One end of a vacuum robot's brush roller runs in a small ball bearing. This part joins the roller's core to it. Distances run outward from the core's end face.

Requirements:
- Core: ABS tube, 18 mm outside, bore 6 mm, with a rubber end ring of 21 mm round it.
- Bearing: 5 x 11 x 5 mm, its near face at 7.2 mm. The inner ring is 6.9 mm across outside; the part must not rub on the outer ring.
- A fixed wall stands from 4.0 to 5.8 mm, with a slot 8 mm wide, open below, for the part to pass through. The wall ends 6 mm below the axis; from there down a removable guard encloses the roller's end, with no wall in line with this one.
- Speed 1,300 rpm. At the roller's peak torque of 0.2 N m the bristle tips, at radius 19, push with 10.5 N; half of that comes to this end.
- Long hair winds along the roller and must be kept from the bearing.
- 100,000 a year; never taken apart.

Hair decides the shape. A ring of 23.6 mm, wider than the roller's end, stands in the way to the bearing. Its rim reaches 3 mm out, 1 mm short of the fixed wall, so hair has to turn a corner to get past. That holds only as far down as the wall goes: over the lowest third of the ring no wall faces the rim, and hair that climbs over it can reach the bearing. So the guard's designer is asked for a rib in line with the wall, 24 mm wide to cover the whole ring and 1.2 mm thick, its face also at 4.0 mm, from the guard's floor up to the wall's lower edge. The plug relies on this rib: with it the rim has the same 1 mm gap all the way round. The rib's top stays 2.6 mm below the shaft, and it comes and goes with the guard, so it isn't in the roller's way.

The plug is moulded in ABS like the core, so the two can be welded. A hollow spigot of 5.94 mm goes 2.8 mm into the bore, and the ring lies flat on the core's end.

Beyond the ring a shaft of about 6.7 mm passes the 8 mm slot with 0.6 mm a side. It ends at 7.2 mm in a shoulder of 6.6 mm, which touches only the bearing's inner ring. The journal is 5.02 mm for a light press fit and tapers toward its tip. A core hole keeps the thick middle from sinking.

The load is 5.3 N at 9.7 mm from the core: 51 N mm over the spigot's 18.5 mm³ gives 2.8 MPa, little for ABS.

The model, in FreeCAD:

```python
"""Roller idle plug."""

import math
import FreeCAD as App
import Part
from FreeCAD import Vector

DEEP_DRAFT = 0.6
THIN = 1.8
CORE_HALF = 72
CORE_BORE = 6
BLOCK_X = 78.2


def lathed(*profile):
    """A profile of (radius, z) corners revolved about z."""
    points = [Vector(r, 0, z) for r, z in profile]
    face = Part.Face(Part.makePolygon(points + points[:1]))
    return face.revolve(Vector(0, 0, 0), Vector(0, 0, 1), 360)


def roller_plug(end):
    """A spigot in the core and a ring that keeps hair off the bearing."""
    r = CORE_BORE / 2 - 0.03
    return lathed((0, 0), (r - 1.3, 0), (r - 1.3, -2.8), (r - 0.3, -2.8), (r, -2.4), (r, 0), (11.8, 0), (11.8, 3), (10.4, 3), (10.4, THIN), *end)


BEARING_X = BLOCK_X + 1

shoulder = BEARING_X - CORE_HALF
plug = roller_plug([(3.4, THIN), (3.3, shoulder), (2.51, shoulder), (2.51, shoulder + 3), (2.45, shoulder + 5), (0, shoulder + 5)])

depth = shoulder + 3.5
pocket = Part.makeCone(2.4 / 2, 2.4 / 2 - depth * math.tan(math.radians(DEEP_DRAFT)), depth)
plug = plug.cut(pocket)

result = plug
Part.show(result)
```
